The fin drives and thruster of an underwater vehicle form one unit on a hub. This part closes the tail frame and carries that unit.

Datum: the hub's seat on the part's aft face, and the vehicle's axis.
- Hub: 260 mm outside, 204 mm bore, with eight M8 threads at radius 116 mm, in pairs 9° to each side of top, bottom, port and starboard.
- Unit: 66 kg, centred 250 mm aft, snatched at 2 g; thrust 540 N at full speed.
- Cables and hoses for five drives pass through the hub's bore.
- Six frame members, 15 mm thick and 40 mm deep, end on the forward face, 20 mm ahead of the datum. They lie just under the skin at 37.5°, 142.5°, 217.5°, 232.5°, 277.5° and 322.5°, counted from port over the top.
- Skin outside radius at the datum: 287 mm, widening forwards; 6 mm thick.
- Two oil compensators on the forward face, 150 mm to each side and 120 mm down, each with two M6 threads 50 mm apart in height.
- Two foam nuts with 30 mm washers, ahead of the part at 110 mm to each side and 130 mm up, must be reached from aft when the unit is off.
- A zinc anode on an M8 screw, 200 mm down.

Sea water; 6 a year.

The snatch gives 66 × 19.6 × 0.25 = 323 Nm at the hub. Over eight bolts that is about 4 × 323 / (8 × 0.232) = 0.7 kN each, so the bolts are lightly loaded and stiffness sets the plate. It is 20 mm 6061-T6, laser-cut and drilled, with the frame members welded to its forward face.

The rim's radius of about 280 mm is taken at the aft face, where the skin is narrowest. The middle opening is 192 mm, 6 mm inside the hub's bore all round, so the hub seats on its full wall and every cable still passes.

Two 60 mm holes line up with the foam nuts. They lie outside the hub, so its seat stays whole. There are also three 76 mm openings. The compensators' screws go through plain holes from aft, and the anode's screw has its own thread.

CAD program (FreeCAD, mm):

```python
"""Tail bulkhead."""

import math
import FreeCAD as App
import Part
from FreeCAD import Vector

BULKHEAD = 20
FOAM_STUD = (110, 130)
HUB_BORE = 204
HUB_BOLT_R = 116
CLEARANCE = {6: 6.6, 8: 9}
DISC_R = 280.4  # fits the skin at its narrow side


def polar(r, angle):
    return r * math.cos(math.radians(angle)), r * math.sin(math.radians(angle))


def drill(spots, r):
    """Cutters of radius r that run right through the plate."""
    return [Part.makeCylinder(r, BULKHEAD + 4, Vector(x, y, -2)) for x, y in spots]


COMPENSATORS = [(150 * side, -120) for side in (1, -1)]
COMPENSATOR_SCREWS = [(x, y + dy) for x, y in COMPENSATORS for dy in (-25, 25)]
ANODES = [(0, -200)]
STUD_SPOTS = [(side * FOAM_STUD[0], FOAM_STUD[1]) for side in (1, -1)]
HUB_SEATS = [polar(HUB_BOLT_R, 90 * k + off) for k in range(4) for off in (-9, 9)]

holes = drill([(0, 0)], HUB_BORE / 2 - 6)
holes += drill([polar(200, angle) for angle in (8, 90, 172)], 38)
holes += drill(STUD_SPOTS, 30)
holes += drill(HUB_SEATS, CLEARANCE[8] / 2)
holes += drill(COMPENSATOR_SCREWS, CLEARANCE[6] / 2)
holes += drill(ANODES, 8 / 2)  # M8 thread, at its full diameter

result = Part.makeCylinder(DISC_R, BULKHEAD).cut(holes)
Part.show(result)
```
